Design the pinion that turns a palletizer's mast through a slewing ring with 98 external teeth of module 5, 50 mm wide, at 340 mm centres. It sits on a gearbox shaft with an ISO 14 spline, 8 x 36 x 42; counted from the lower edge of the ring's teeth, the shaft ends at -1 and has its shoulder at 71, an M12 bolt with a washer clamps from below, and the housing round the pinion is bored 208. The ring takes up to 2,000 N m in both directions at every start and stop, grease is renewed through a nipple, and the yearly need is 24.

Centres of 340 with 98 teeth of module 5 leave 38 teeth for the pinion, and a tip diameter of 200, which clears the housing by 4 a side.

The ring's 2,000 N m make 8.2 kN at its pitch radius of 245, and 775 N m on the pinion. Over 50 mm of face that is about 85 MPa at the tooth root. Each pinion tooth meshes 2.6 times as often as a ring tooth and always reverses, so the teeth are hobbed in 16MnCr5 and case-hardened. They are 56 wide and overlap the ring by 3 at each edge.

A 75 mm hub carries the bore up to the shaft's shoulder, for a total length of 74. The shaft ends 2 short of the lower face, so the washer clamps the pinion and not the shaft. Eight broached slots take the torque at about 25 MPa on their flanks. The 36 bore is ground after hardening, as it centres the gear.

CAD program (CadQuery, mm):

```python
"""Slew pinion. z = 0 is its lower face, 3 below the lower edge of the ring's teeth."""

import math
import cadquery as cq

SLEW_MODULE = 5
SLEW_TEETH = 38
SLEW_PINION_W = 56
SLEW_PINION_L = 74
SLEW_HUB_D = 75
SPLINES, SLEW_SHAFT_D, SPLINE_D, SPLINE_W = 8, 36, 42, 7  # ISO 14, 8 x 36 x 42
SLEW_BACKLASH = 0.12  # on the pinion, and again on the ring


def polar(r, angle):
    return r * math.cos(math.radians(angle)), r * math.sin(math.radians(angle))


def broken(profile):
    """The corners (radius, z) of a turned profile given as (diameter, z) or (diameter, z, chamfer)."""
    points, out = [cq.Vector(p[0] / 2, p[1]) for p in profile], []
    for k, p in enumerate(points):
        if len(profile[k]) == 3:
            out += [p + (q - p).normalized() * profile[k][2] for q in (points[k - 1], points[(k + 1) % len(points)])]
        else:
            out.append(p)
    return [(round(p.x, 3), round(p.y, 3)) for p in out]


def involute_gear(module, teeth, backlash, phase=0):
    """20 degree involute teeth, 2.25 modules deep; the first tooth points along phase."""
    pitch_r = module * teeth / 2
    base_r, tip_r, root_r = pitch_r * math.cos(math.radians(20)), pitch_r + module, pitch_r - 1.25 * module
    inv = lambda r: math.tan(math.acos(base_r / r)) - math.acos(base_r / r)
    half = lambda r: math.degrees((math.pi * module / 2 - backlash) / (2 * pitch_r) + inv(pitch_r) - inv(max(r, base_r)))
    at = lambda r, side, n: polar(r, phase + 360 * n / teeth + side * half(r))
    low = max(base_r, root_r)
    mid = (2 * low + tip_r) / 3
    outline = cq.Workplane("XY").moveTo(*at(root_r, -1, 0))
    for k in range(teeth):
        if low > root_r:
            outline = outline.lineTo(*at(low, -1, k))
        outline = (
            outline.threePointArc(at(mid, -1, k), at(tip_r, -1, k))
            .threePointArc(at(tip_r, 0, k), at(tip_r, 1, k))
            .threePointArc(at(mid, 1, k), at(low, 1, k))
        )
        if low > root_r:
            outline = outline.lineTo(*at(root_r, 1, k))
        outline = outline.threePointArc(at(root_r, 0, k + 0.5), at(root_r, -1, (k + 1) % teeth))
    return outline.close()


SLEW_TIP_D, SPLINE_ROOT = SLEW_MODULE * (SLEW_TEETH + 2), SPLINE_D / 2 + 0.2
SLEW_PINION = [(SLEW_SHAFT_D, 0, 1), (SLEW_TIP_D, 0, 1), (SLEW_TIP_D, SLEW_PINION_W, 1), (SLEW_HUB_D, SLEW_PINION_W, 2),
               (SLEW_HUB_D, SLEW_PINION_L, 1), (SLEW_SHAFT_D, SLEW_PINION_L, 1)]

blank = cq.Workplane("XZ").polyline(broken(SLEW_PINION)).close().revolve(360, (0, 0, 0), (0, 1, 0))
teeth = involute_gear(SLEW_MODULE, SLEW_TEETH, SLEW_BACKLASH).extrude(SLEW_PINION_L)
splines = (
    cq.Workplane("XY")
    .polarArray(SPLINE_ROOT / 2, 0, 360, SPLINES)
    .box(SPLINE_ROOT, SPLINE_W, SLEW_PINION_L, centered=(True, True, False))
)

result = blank.intersect(teeth).cut(splines)
```
